Coil sides in a 200 V class motor must be insulated from the iron and from the next coil. Each of twelve teeth has one of these parts on either flank.

Datum: the motor's axis, x along the tooth. The flank runs from x 41 to 52 at y 5.5. At its inner end the tooth's tip slopes out to (39.3, 9.3); at its outer end the yoke's underside runs along x 52 to the seam with the next tooth, which lies at 15°. The stack is 66 long. Plastic end pieces continue the tooth's outline past both ends.

The coil is wound after this part is in place, and nearly fills the slot. Neighbouring coils belong to different phases. The slot is then potted. Insulation class F, 155 °C. Quantity: 720,000 a year.

Every tenth of a millimetre here is lost to copper, so the liner is a film and not a moulding: 0.25 mm polyester faced with aramid paper for class F. A steel-rule die cuts strips from the roll, and a hot form folds them three times.

The section starts under the tooth's tip, follows the flank, turns along the yoke and comes back beside the seam to radius 41.5. That last flap stands open for winding and is then folded over the coil. It bars the yoke's seam, and together with the neighbour's flap it puts two films between phases. Each flap keeps 0.1 off the seam, so the segments can close.

The strip is 71 long. It runs 2.5 past each end of the stack, over the end pieces, which gives 2.5 of creepage from wire to iron. The folds have an inner radius of 0.3.

The model, in CadQuery:

```python
"""Slot liner."""

import math
import cadquery as cq

SLOTS = 12
STACK_L = 66
TOOTH_W = 11
NECK_X = 41
TIP_R = 40.4
YOKE_X = 52
SLOT_OPENING = 2.4
LINER_T, LINER_BEND, LINER_LAP = 0.25, 0.3, 2.5  # it runs on past each end of the stack, over the insulator: 2.5 of creepage from wire to iron
LINER_GAP, FLAP_END = 0.2, 41.5  # its flap is folded over the wound coil, so that two films lie between phases


def polar(radius, angle):
    return radius * math.cos(math.radians(angle)), radius * math.sin(math.radians(angle))


def lean(height, angle):
    return height * math.tan(math.radians(angle))


HALF_SLOT = 180 / SLOTS


def beside_seam(along, off):
    """A point so far out along the seam between two segments, and so far off it."""
    (x, y), (dx, dy) = polar(along, HALF_SLOT), polar(off, HALF_SLOT - 90)
    return x + dx, y + dy


def to_seam(x, gap):
    """The half width at x that leaves this gap to the neighbour."""
    return lean(x, HALF_SLOT) - gap / 2 / math.cos(math.radians(HALF_SLOT))


TIP = beside_seam(TIP_R, SLOT_OPENING / 2)
NECK, ROOT = (NECK_X, TOOTH_W / 2), (YOKE_X, TOOTH_W / 2)


def under_tip(y):
    """The point at y on the slope under the tooth's tip."""
    return NECK_X + (TIP[0] - NECK_X) * (y - NECK[1]) / (TIP[1] - NECK[1]), y


LINER_PATH = [under_tip(TIP[1] + 0.6), NECK, ROOT, (YOKE_X, to_seam(YOKE_X, LINER_GAP)), beside_seam(FLAP_END, LINER_GAP / 2)]  # its outer face
LINER_L = STACK_L + 2 * LINER_LAP


def inner_path(path, thickness):
    """The corners of the path moved to its left by the thickness."""
    normals = [cq.Vector(a.y - b.y, b.x - a.x).normalized() for a, b in zip(path, path[1:])]
    return [
        p + (m + n) * (thickness / (1 + m.dot(n)))
        for p, m, n in zip(path, normals[:1] + normals, normals + normals[-1:])
    ]


def at_corners(corners):
    """Picks the edges along the liner that stand on these corners."""
    return lambda edge: any((edge.Center() - p).Length < 1e-3 for p in corners)


def make_slot_liner():
    """It lies under the tooth's tip, along its flank and under the yoke, and comes back over the coil."""
    outer = [cq.Vector(x, y) for x, y in LINER_PATH]
    inner = inner_path(outer, LINER_T)
    return (
        cq.Workplane("XY")
        .workplane(offset=-LINER_L / 2)
        .polyline([(p.x, p.y) for p in outer + inner[::-1]])
        .close()
        .extrude(LINER_L)
        .edges("|Z")
        .filter(at_corners(inner[1:-1]))
        .fillet(LINER_BEND)
        .edges("|Z")
        .filter(at_corners(outer[1:-1]))
        .fillet(LINER_BEND + LINER_T)
    )


result = make_slot_liner()
```
